This sheet is stacked 50 mm high to make the rotor core of a servo motor with surface magnets.
- Shaft seat 50.06 mm, on which the core is pressed. A 14 mm wide key stands up to 28.5 mm from the axis.
- Magnets: two rows of eight, each 24.8 mm long, 40 degrees wide and 43 mm in inside radius. They are glued on and must be held in place sideways while the glue sets. At their edges they are 2.4 mm thick.
- To cancel cogging, one row must stand 7.5 degrees round from the other. We want one sheet for the whole stack.
- Peak torque 28.7 N m; 3000 rpm.
- 400,000 sheets a year.

One sheet can serve both magnet rows if it isn't symmetrical about its keyway. Eight small nibs on the rim locate the magnets, and I turn their pattern 3.75 degrees from the symmetrical position. With half the stack turned over, the nibs of the two halves stand 7.5 degrees apart while the keyways still line up.

The rim is 86 mm, to match the magnets. Each nib is 4.4 degrees wide in a 5 degree space, and 1.2 mm high, half the height of a magnet's edge, so it stays clear of whatever is wound over the magnets. The bore is 50 mm for the press fit; the keyway is 14.1 wide and reaches 28.8 mm from the axis, 0.3 above the key. Eight 7 mm holes lie on a 34.5 mm radius.

The quantity calls for a progressive die. The strip is 0.5 mm M400-50A with bonding varnish, baked into a solid core on a keyed mandrel.

The part in build123d (millimetres):

```python
"""Rotor lamination."""

import math
from build123d import *

SLOTS = 12
SHEET_T = 0.5
POLES = 8
CORE_D = 86
CORE_BORE = 50
MAGNET_ARC = 40
ROW_STEP = 180 / math.lcm(SLOTS, POLES)
NIB_H = 1.2
CORE_HOLE_R = 34.5
CORE_HOLE_D = 7
CORE_KEY = (14, 9, 45, 5.5, 3.8)


def sector(inner, outer, start, end):
    with BuildSketch() as sketch:
        with BuildLine():
            inside, outside = CenterArc((0, 0), inner, start, end - start), CenterArc((0, 0), outer, start, end - start)
            Line(inside @ 0, outside @ 0)
            Line(inside @ 1, outside @ 1)
        make_face()
    return sketch.sketch


def rotor_blank():
    """The nibs' pattern is turned half a row step from symmetry about the keyway, and the rear half of the stack is turned over."""
    nib = 360 / POLES - MAGNET_ARC - 0.6  # between the magnets, to place them
    with BuildSketch() as blank:
        Circle(CORE_D / 2)
        with PolarLocations(0, POLES, 180 / POLES + ROW_STEP / 2):
            add(sector(CORE_D / 2 - 1, CORE_D / 2 + NIB_H, -nib / 2, nib / 2))
        Circle(CORE_BORE / 2, mode=Mode.SUBTRACT)
        RectangleRounded(CORE_BORE / 2 + CORE_KEY[4], CORE_KEY[0] + 0.1, 0.4, align=(Align.MIN, Align.CENTER), mode=Mode.SUBTRACT)
        with PolarLocations(CORE_HOLE_R, POLES):
            Circle(CORE_HOLE_D / 2, mode=Mode.SUBTRACT)
    return blank.sketch


with BuildPart() as sheet:
    extrude(rotor_blank(), SHEET_T)

result = sheet.part
```
